Between a gear and the piece that it turns or is held by, each joint of a camera head needs a coupling that centres that piece and ties both to the shaft. The shaft is 11.96 mm across, stands 2 mm above the gear's upper face and has an M5 thread in its end. The gear sits on the shaft with a 12 mm bore and is keyed to it. It has four M3 threads on a 20 mm circle, and its face is whole only out to 33 mm across. The driven piece has matching M3 clearance holes and a 12 mm hole in the middle, in which the M5 screw's 9.5 mm head must find room. The joint passes up to 5.6 N m and works outdoors. Two are made a year.

Everything here is round and must run true, so I turn it from 6061-T6 bar: first the face and the bore, then the spigot from soft jaws.

The disc is 32 mm across, nearly all of the gear's whole face. A wide seat resists tipping, and 4.3 mm of metal remains outside the screw holes. It is 5 mm thick. On the gear's side a 12 mm recess, 2 mm deep, drops over the shaft's end; on the other side an 11.96 mm spigot, 2 mm high, centres the driven piece. The gear's own bore centres it on the same shaft. Gear, shaft and load therefore share one axis, and the screws needn't locate anything.

A 5.5 mm hole lets an M5 screw pull the hub onto the shaft. Four 3.4 mm holes pass the M3 screws, which clamp driven piece, hub and gear in one stack. At 5.6 N m each has to hold 140 N by friction.

The part in build123d (millimetres):

```python
"""Gear hub. Centred on the shaft's end; its spigot centres the driven piece."""

from math import cos, radians, sin
from build123d import *

CLEAR = {3: 3.4, 4: 4.5, 5: 5.5, 6: 6.6, 8: 9}  # clearance holes by thread
LEAD_IN = 0.4
SLIP = 0.04
GEAR_PCD = 20
GEAR_HUB_D, GEAR_HUB_T, GEAR_HUB_PILOT = 32, 5, 2
SHAFT_D = 12
UP = (Align.CENTER, Align.CENTER, Align.MIN)
Z = Vector(0, 0, 1)


def circle(pcd, count, start=0):
    return [(pcd / 2 * cos(radians(start + 360 * k / count)), pcd / 2 * sin(radians(start + 360 * k / count))) for k in range(count)]


def section(points):
    """Half section of a round piece, (radius, z), to be revolved about z."""
    with BuildSketch(Plane.XZ) as sketch:
        Polygon(*points, align=None)
    return sketch.sketch


def turned(points):
    with BuildPart() as piece:
        revolve(section(points), Axis.Z)
    return piece.part


def drilled(blank, holes):
    """holes: (mouth, direction, diameter, depth, tapped); a tapped hole is drawn at its thread's diameter."""
    with BuildPart() as piece:
        add(blank)
        for mouth, way, d, depth, tapped in holes:
            with Locations(Plane(mouth, z_dir=way)):
                Cylinder(d / 2, depth, align=UP, mode=Mode.SUBTRACT)
    return piece.part


def gear_screw_holes(thickness):
    return [((x, y, thickness), -Z, CLEAR[3], thickness, False) for x, y in circle(GEAR_PCD, 4)]


HUB_TOP = GEAR_HUB_T + GEAR_HUB_PILOT

pilot, spigot, bore, r = SHAFT_D / 2, (SHAFT_D - SLIP) / 2, CLEAR[5] / 2, GEAR_HUB_D / 2

result = drilled(turned([(pilot, 0), (r, 0), (r, GEAR_HUB_T), (spigot, GEAR_HUB_T), (spigot, HUB_TOP - LEAD_IN), (spigot - LEAD_IN, HUB_TOP), (bore, HUB_TOP), (bore, GEAR_HUB_PILOT),
                       (pilot, GEAR_HUB_PILOT)]), gear_screw_holes(GEAR_HUB_T))
```
